About 115 W has to pass from a flat copper plate into air, in a space 7.6 mm high between that plate and a sheet cover. The plate is 94 mm long, and parts round the mounting screws leave a width of 69 mm. Air at roughly 4.7 l/s comes through an opening in the cover near the +Y end, reaching to 42.5 mm from the centre, and must all leave at the −Y end. The plate belongs to a sealed chamber with water in it, so it can't be heated far above 140 °C for joining. 20,000 are needed each year.

Area is what counts in so low a space, so I fold thin fins from 0.2 mm copper strip and zip them into a stack. There are 43 at 1.5 mm pitch, 63.2 mm wide and 92 mm long. The 42 channels are 1.3 mm wide, and their walls alone give 42 · 2 · 92 · 7.4 = 57,000 mm².

Each fin has three folds, one pitch long, that meet the next fin:

- The foot makes a continuous floor, which a low-melting solder joins to the plate.
- The fold across the +Y end shuts the channels there, so air can't take the short way out.
- A 2 mm tab on the free edge at the outlet holds the pitch where the fins would otherwise be loose.

The full 7.6 mm height brings the free edges up to the cover, which closes the channels.

CAD program (FreeCAD, mm):

```python
"""Main fins. X runs along the channels from mid-length, and its + end is the brief's +Y end.
Y counts from the plate's face to the cover, and Z across the stack from its outer face."""

import FreeCAD as App
import Part
from FreeCAD import Vector

FIN_T, FIN_PITCH, FIN_H = 0.2, 1.5, 7.6
MAIN_FINS = 43
MAIN_L = 92
FIN_LOCK = 2

count = MAIN_FINS
length = MAIN_L

end, stack = length / 2, (count - 1) * FIN_PITCH + FIN_T

# The base and end wall, with the lock strip at the other end
spine = [
    Part.makeBox(length, FIN_T, stack, Vector(-end, 0, 0)),
    Part.makeBox(FIN_T, FIN_H, stack, Vector(end - FIN_T, 0, 0)),
    Part.makeBox(FIN_LOCK, FIN_T, stack, Vector(-end, FIN_H - FIN_T, 0)),
]

fins = [
    Part.makeBox(length, FIN_H, FIN_T, Vector(-end, 0, i * FIN_PITCH))
    for i in range(count)
]

result = spine[0].multiFuse(spine[1:] + fins).removeSplitter()
Part.show(result)
```
